The flange closes the gear end of a drum motor and turns the shell. Positions are measured from the shell's end face, outward positive.

- Shell: 127 mm outside, bored 121 mm, 3 mm wall.
- Ball bearing 30 x 62 x 16 between -27 and -11 mm, on a standing shaft.
- Lip seal 30 x 47 x 7 on a race from -7 to 2 mm; it must come out from outside.
- A standing disc guards the seal: 54 mm across from 5 to 9 mm, 46 mm from 2 to 5 mm.
- Internal gear against a face at -28 mm: centring bore 97 mm, 6 mm deep; six M5 screws from 0 degrees, reaching 6.5 mm past the face, and two 5 mm pins at 90 and 270 degrees, all at radius 54.5 mm.
- Torque 113 N m running, 450 N m in a jam.
- Oil at 1.25 bar inside, hosing and foam outside; nothing outside that traps dirt.
- 1,000 a year.

Torque has to reach a 3 mm shell wall without screws outside. I make the spigot 121.1 mm for 20 mm, a 0.1 mm press into the warmed shell. That holds about 420 N m, short of the jam, so the next 8 mm is 120.92 mm and takes retaining compound.

The flange is turned from 304 bar, which lets the bearing seat and spigot be cut in one chucking. A rib bored to 44 mm stops the bearing on one side and the lip seal on the other; a circlip groove holds the bearing from inside. The seal's seat opens outward into a 56 mm recess, which leaves 1 mm round the guard disc.

An O-ring groove with a 117 mm floor squeezes a 2.5 mm cord to 2 mm. A 4 mm hub of 96.96 mm centres the internal gear, with tapped holes 9 mm deep and pin holes 10 mm deep. Outside there is only a 4 mm rim and a low boss with a sloping edge.

The model, in FreeCAD:

```python
"""Gear flange."""

from math import cos, radians, sin

import FreeCAD as App
import Part
from FreeCAD import Vector

LIGHT_PRESS = 0.02
SHELL_PRESS = 0.1
SLIP = 0.04
EDGE = 0.5
BEARING_CLIP = (65, 2.15, 2, -5.5, 9)
SHELL_D = 127
SEAT_D = 121
RIM_T, BOSS_D, BOSS_H, RECESS_D = 4, 92, 4, 56
RECESS_Z = 4
HUB_Z = -32
GEAR_SPIGOT_L = 28
PRESSED_L = 20
CORD_GROOVE_D = 117
CORD_GROOVE_W = 3.15
CORD_Z = -4.5
BOLTS = 6
BEARING_D = 62
BEARING_W = 16
BEARING_Z = -27
SEAL_D = 47
SEAL_Z = -6
RIB_BORE = 44
RING_REGISTER = 97
RING_SCREW = 5
RING_SCREW_R = 54.5
RING_TAP = 9
PIN_D = 5
PIN_DEPTH = 10
PIN_ANGLES = (90, 270)


def polar(r, angle):
    return r * cos(radians(angle)), r * sin(radians(angle))


def circle_of(r, angles):
    return [polar(r, a) for a in angles]


BEARING_SEAT = BEARING_D - LIGHT_PRESS
BEARING_FACE = BEARING_Z + BEARING_W
SPIGOT_D = SEAT_D - 2 * SLIP
BOLT_ANGLES = range(0, 360, 360 // BOLTS)


def outline(z, *steps, inside=False):
    """A turned outline as (radius, z) points: steps of (diameter, end[, chamfer]) from z on, with each standing edge chamfered."""
    out, beyond = (-1, 1000) if inside else (1, 0)
    sizes, points = [beyond, *(step[0] for step in steps), beyond], []
    for before, after, (d, end, *edge) in zip(sizes, sizes[2:], steps):
        edge, = edge or [EDGE]
        first, last = (min(edge, max(out * (d - other) / 2, 0)) for other in (before, after))
        points += [(d / 2 - out * first, z), (d / 2, z + edge * (first > 0)), (d / 2, end - edge * (last > 0)), (d / 2 - out * last, end)]
        z = end
    return list(dict.fromkeys((round(r, 4), round(z, 4)) for r, z in points))


FLANGE_FACE = (SHELL_D, RIM_T), (BOSS_D, RIM_T + BOSS_H, BOSS_H)
GEAR_FLANGE_OUT = outline(HUB_Z, (RING_REGISTER - SLIP, -GEAR_SPIGOT_L), (SPIGOT_D, -PRESSED_L), (SEAT_D + SHELL_PRESS, 0), *FLANGE_FACE)
FLANGE_IN = outline(HUB_Z, (BEARING_SEAT, BEARING_FACE), (RIB_BORE, SEAL_Z, 0), (SEAL_D, RECESS_Z), (RECESS_D, RIM_T + BOSS_H, 0.3), inside=True)


def turned(outside, inside):
    """Revolves the section between two outlines."""
    points = [Vector(r, 0, z) for r, z in [*outside, *reversed(inside)]]
    section = Part.Face(Part.makePolygon(points + points[:1]))
    return Part.makeSolid(section.revolve(Vector(0, 0, 0), Vector(0, 0, 1), 360))


def ring(bore, d, z, length):
    base = Vector(0, 0, z)
    return Part.makeCylinder(d / 2, length, base).cut(Part.makeCylinder(bore / 2, length, base))


def groove(inner_d, outer_d, middle, width):
    return ring(inner_d, outer_d, middle - width / 2, width)


def clip_groove(clip, face, way):
    """The groove of a circlip that bears on the face at z from above (1) or below (-1)."""
    floor, width, _, radial, _ = clip
    return groove(*sorted((floor, floor + 2 * radial)), face + way * width / 2, width)


def holes(places, d, z, depth):
    """Holes from the face at z; a negative depth goes down."""
    return [Part.makeCylinder(d / 2, abs(depth), Vector(x, y, z), Vector(0, 0, depth)) for x, y in places]


def flange_body(outside):
    body = turned(outside, FLANGE_IN)
    body = body.cut(groove(CORD_GROOVE_D, SHELL_D, CORD_Z, CORD_GROOVE_W))
    return body.cut(clip_groove(BEARING_CLIP, BEARING_Z, -1))


flange = flange_body(GEAR_FLANGE_OUT)
flange = flange.cut(holes(circle_of(RING_SCREW_R, BOLT_ANGLES), RING_SCREW, -GEAR_SPIGOT_L, RING_TAP))
flange = flange.cut(holes(circle_of(RING_SCREW_R, PIN_ANGLES), PIN_D, -GEAR_SPIGOT_L, PIN_DEPTH))

result = flange
Part.show(result)
```
